A camera drone of up to 15 kg stands on two skids. Two of these parts, 138 mm apart, carry the skids under the belly. Datum: belly face on the craft's centreline, z up, x across.

- Belly clamps at x = ±96, each 15 mm long, and guides at x = ±39, all bored for 9.525 mm, with their axis at z = -4.8.
- Skid fittings at x = ±330: upright sockets for 9.525 mm, 21.5 mm deep, with their bottom at z = -331.
- Touchdown at 1.2 m/s on hard ground, shared by four leg ends, without lasting bend. The belly may sink 65 mm.
- A camera sweeps a circle of 200 mm radius from z = -95 downward.
- Outdoors. 200 a year.

The leg is a spring, so it needs a high yield stress rather than bulk. I use 42CrMo4 tube, 9.525 x 1.2 mm, bent soft in one plane and then hardened to about 45 HRC in a fixture. Its modulus is 58 mm³, and at 1,300 MPa it yields at 76 N m.

From skid to clamp edge the lever is 227 mm, so a leg takes 335 N. It then has sunk an estimated 27 to 55 mm, depending on the flex between the clamps, and stored 4.5 to 9.2 J. The touchdown asks 2.7 J, plus 1 to 2 J from the weight, so at 15 kg the stiff end, where 3.7 J is asked, has 0.8 J to spare. With a 0.7 mm wall at the same outside diameter a leg would take 230 N and store 3.1 J there, 0.6 J short, and could keep a bend. The leg still needs a drop test. In 6061-T6 the same tube would yield at 16 N m.

One piece runs from skid to skid. The top stays straight to x = ±106, beyond the clamps. The legs slope at 60 degrees, outside the camera's circle, and end upright with 27 mm straight for the fittings. Bend radii of 140 and 190 mm keep the thin wall from buckling. Paint protects it.

CAD program (CadQuery, mm):

```python
"""Leg hoop. Its z = 0 is the axis of the straight top, 4.76 mm below the belly face; BELLY_Z, HOOP_Z and SKID_Z are heights above the ground."""

import math
import cadquery as cq

BELLY_Z = 360
HOOP_D = 9.525
HOOP_WALL = 1.2
HOOP_Z = BELLY_Z - HOOP_D / 2
HOOP_SHOULDER, HOOP_SLOPE, HOOP_TOP_R, HOOP_KNEE_R = 187, 60, 140, 190
SKID_X = 330
SKID_Z = 11.5
TEE_SEAT = 17.5
HOOP_DROP = HOOP_Z - SKID_Z - TEE_SEAT
HOOP_KNEE = (SKID_X - HOOP_SHOULDER) * math.tan(math.radians(HOOP_SLOPE))

# distance from each corner to the ends of its bend
top_t = HOOP_TOP_R * math.tan(math.radians(HOOP_SLOPE / 2))
knee_t = HOOP_KNEE_R * math.tan(math.radians((90 - HOOP_SLOPE) / 2))
c, s = math.cos(math.radians(HOOP_SLOPE)), math.sin(math.radians(HOOP_SLOPE))

path = (
    cq.Workplane("XZ")
    .moveTo(-SKID_X, -HOOP_DROP)
    .lineTo(-SKID_X, -HOOP_KNEE - knee_t)
    .tangentArcPoint((-SKID_X + knee_t * c, -HOOP_KNEE + knee_t * s), relative=False)
    .lineTo(-HOOP_SHOULDER - top_t * c, -top_t * s)
    .tangentArcPoint((-HOOP_SHOULDER + top_t, 0), relative=False)
    .lineTo(HOOP_SHOULDER - top_t, 0)
    .tangentArcPoint((HOOP_SHOULDER + top_t * c, -top_t * s), relative=False)
    .lineTo(SKID_X - knee_t * c, -HOOP_KNEE + knee_t * s)
    .tangentArcPoint((SKID_X, -HOOP_KNEE - knee_t), relative=False)
    .lineTo(SKID_X, -HOOP_DROP)
    .wire()
)

hoop = (
    cq.Workplane("XY", origin=(-SKID_X, 0, -HOOP_DROP))
    .circle(HOOP_D / 2)
    .circle(HOOP_D / 2 - HOOP_WALL)
    .sweep(path)
)

result = hoop
```
